- Floor of a robot's moving head, which also pulls the end of a drag chain.
- Datum: x from the head's middle, y from the bridge's rear face, z from the bridge's top.
- Upright plate that bears it: rear face at y 131, M4 threads at x ±40, 3 mm below the datum height.
- Chain end: sits at z 15, with M3 screws at x 1.2, y -15 and -23. The last link swings below that level, its eye reaching to x -7.3.
- Chain guide hung below: M3 at x -21 and -13, y 9; it reaches back to y -3.5.
- Air valve, 120 g, on top: M3 at x 43, y 68 and 102.
- Housing: 105.6 mm wide inside.
- Load: a hand leaning on the rear end with 50 N.
- 300 a year.

The chain itself weighs little; the leaning hand decides. 50 N at 163 mm from the upright plate, on a section 104 mm wide and 2.5 mm thick, gives 8,150 / 108 = 75 MPa, which DC01 takes. So I fold one 2.5 mm sheet: a floor, and a flange 30 mm deep that is screwed to the upright plate.

The floor is 104 mm wide and fits the housing with 0.8 mm at each side. Behind the head it narrows in two steps. The first keeps a seat for the chain guide out to x -26. The second cuts the tongue back to x -6, so the last link swings past it with 1.3 mm to spare.

Chain end and valve are screwed from above into clinch nuts, since nobody can hold a nut below. The bracket is powder coated.

The part in FreeCAD (millimetres):

```python
"""Chain bracket. Floor of the head over the beam; its tongue takes the chain.

x and y are the brief's; z = 0 is the floor's top, at z 15 in the brief.
"""

import math
import FreeCAD as App
import Part
from FreeCAD import Vector


def grid(us, vs):
    return [(u, v) for v in vs for u in us]


def pair(half, middle=0):
    return (middle - half, middle + half)


UP = (0, 0, 1)
FRONT = (0, 1, 0)
CLEAR = {3: 3.4, 4: 4.5, 5: 5.5, 6: 6.6, 8: 9}  # ISO 273, medium
CLINCH_HOLE = {3: 4.2, 4: 5.4}
SHELL_PLAY = 0.4
COVER_T = 1.2
BRACKET_T = 2.5
BEND_R = 1.5
HEAD_AT = 80
Z_FACE = 146
BED_T = 15
HEAD_W = 108
HEAD_REAR = 20
HEAD_INSIDE = HEAD_W / 2 - COVER_T
Z_PLATE_BACK = Z_FACE - BED_T
BRACKET_FLANGE, BRACKET_SCREWS, TONGUE_X, TONGUE_Y, GUIDE_SEAT_X = 30, grid(pair(40), [-18]), -6, -32, -26
GUIDE_Y = (-3.5, 16)
GUIDE_SCREWS = grid(pair(4, -17), [9])
SOLENOID_AT = (39, 85)
SOLENOID_SCREWS = grid([4], pair(17))
LINK_PITCH = 20
LINKS, LOWER_LINKS, CHAIN_BEND = 28, 13, (10, 45, 65, 90, 100, 130, 140, 160)  # headings of the links in the bend
CHAIN_START = (178, 416)
CHAIN_Y = -19
CHAIN_SCREWS = grid([15], pair(4))


def on(way, level, points):
    """Places on the face that looks toward way; a point gives the two other coordinates in their order."""
    k = [abs(c) for c in way].index(1)
    return [(Vector(*p[:k], level, *p[k:]), Vector(*way)) for p in points]


def around(centres, pattern, sign=1):
    return [(x + sign * u, y + sign * v) for x, y in centres for u, v in pattern]


def drill(shape, places, d, depth):
    return shape.cut([Part.makeCylinder(d / 2, depth, point, -way) for point, way in places])


def block(xs, ys, zs):
    return Part.makeBox(*(abs(b - a) for a, b in (xs, ys, zs)), Vector(min(xs), min(ys), min(zs)))


def folded(x, t, back, flange, front):
    """Section of a sheet with one square bend, in the plane at x."""
    inner = max(BEND_R, t)
    outer = inner + t
    y, z = back - outer, -outer  # centre of the bend
    k = math.sqrt(0.5)

    def at(v, w):
        return Vector(x, v, w)

    def line(a, b):
        return Part.LineSegment(at(*a), at(*b)).toShape()

    def bend(r):
        return Part.Arc(at(y + r, z), at(y + r * k, z + r * k), at(y, z + r)).toShape()

    return Part.Face(Part.Wire([
        line((back, -flange), (back, z)),
        bend(outer),
        line((y, 0), (front, 0)),
        line((front, 0), (front, -t)),
        line((front, -t), (y, -t)),
        bend(inner),
        line((back - t, z), (back - t, -flange)),
        line((back - t, -flange), (back, -flange)),
    ]))


CHAIN_HEADINGS = lambda lower: ([0] * lower + list(CHAIN_BEND) + [180] * LINKS)[:LINKS]
CHAIN_PINS = [CHAIN_START]
for heading in map(math.radians, CHAIN_HEADINGS(LOWER_LINKS)):
    CHAIN_PINS.append((CHAIN_PINS[-1][0] - LINK_PITCH * math.cos(heading), CHAIN_PINS[-1][1] + LINK_PITCH * math.sin(heading)))
TONGUE_SCREWS = around([(CHAIN_PINS[-1][0] - HEAD_AT, CHAIN_Y)], CHAIN_SCREWS)

w, back = HEAD_INSIDE - 2 * SHELL_PLAY, Z_PLATE_BACK
bracket = folded(-w, BRACKET_T, back, BRACKET_FLANGE, TONGUE_Y).extrude(Vector(2 * w, 0, 0))
bracket = bracket.cut(block((-w, GUIDE_SEAT_X), (TONGUE_Y, HEAD_REAR), (-BRACKET_T, 0)))
bracket = bracket.cut(block((-w, TONGUE_X), (TONGUE_Y, GUIDE_Y[0]), (-BRACKET_T, 0)))  # room for the last link to swing
bracket = bracket.removeSplitter()
corners = [
    e for e in bracket.Edges
    if e.BoundBox.XLength < 0.01 and e.BoundBox.YLength < 0.01
    and TONGUE_Y - 0.01 < e.CenterOfMass.y < HEAD_REAR + 0.01
]
bracket = bracket.makeFillet(2, corners)
bracket = drill(bracket, on(FRONT, back, BRACKET_SCREWS), CLEAR[4], BRACKET_T)
bracket = drill(bracket, on(UP, 0, TONGUE_SCREWS + around([SOLENOID_AT], SOLENOID_SCREWS)), CLINCH_HOLE[3], BRACKET_T)
bracket = drill(bracket, on(UP, 0, GUIDE_SCREWS), CLEAR[3], BRACKET_T)

result = bracket
Part.show(result)
```
